Two coils of different phases lie side by side in each slot of a motor's stator. This piece closes the slot toward the rotor and keeps the two apart.

- Datum: the motor's axis; radii along the slot's middle.
- Slot liner: inside it the room runs from radius 61.5, where it is 15.4 wide, to radius 75.0. Its narrow side has a 3.5 mm opening in the middle, with a lip to each side.
- Coils: 2.5 mm apart. Their inner faces slope 15° to each side and meet the slot's middle at radius 64.7.
- Stack 200 long; the liner stands out 4 mm at each end.
- It goes in lengthwise after winding, and resin then bonds it.
- Link of up to 750 V between phases; up to 150 °C; no wire may reach the rotor.
- 36,000 a year.

One T-shaped profile does both jobs, so a slot needs no separate phase barrier. It is cut from PPS with 40% glass, which stays stiff at 150 °C and insulates.

The head is 13 wide, so it spans the 3.5 mm opening and rests on both lips with room to slide in the 15.4 mm liner. Its back is roofed at 15° to lie flat against both coils. That makes it 1.5 mm thick at the edges and 3 mm at the fin, and wastes no room.

The fin is 1.5 thick in a 2.5 mm gap, which leaves 0.5 mm to each coil for sliding in and for resin. It ends at radius 74.8, 0.2 short of the liner's floor, so the head and not the fin takes the seat.

At 216 mm it stands out 8 mm at each end, 4 past the liner, and parts the coils where they leave the slot.

The part in CadQuery (millimetres):

```python
"""Slot wedge."""

import math
import cadquery as cq

STACK_L = 200
SLOTS = 12
SLOT_ANGLE = 360 / SLOTS
SLOT_TOP = 61
SLOT_FLOOR = 75.5
LINER_T = 0.5
WEDGE_T, WEDGE_W, WEDGE_OVER = 1, 13, 8
SEPARATOR_T, SEPARATOR_PLAY = 1.5, 0.2  # the wedge's fin, between the two phases of a slot
WEDGE_IN = SLOT_TOP + LINER_T
COIL_IN = WEDGE_IN + WEDGE_T


def tan(degrees):
    return math.tan(math.radians(degrees))


def wedge_section():
    """Flat on the liner's two lips, with a fin between the two coils down to the slot's floor."""
    ridge, tip = COIL_IN / math.cos(math.radians(SLOT_ANGLE / 2)), SLOT_FLOOR - LINER_T - SEPARATOR_PLAY
    eaves, root = [ridge - w / 2 * tan(SLOT_ANGLE / 2) for w in (WEDGE_W, SEPARATOR_T)]
    half = [(WEDGE_IN, WEDGE_W / 2), (eaves, WEDGE_W / 2), (root, SEPARATOR_T / 2), (tip, SEPARATOR_T / 2)]
    return [*[(r, -v) for r, v in half], *reversed(half)]


wedge = cq.Workplane("XY").polyline(wedge_section()).close().extrude(STACK_L + 2 * WEDGE_OVER)

result = wedge
```
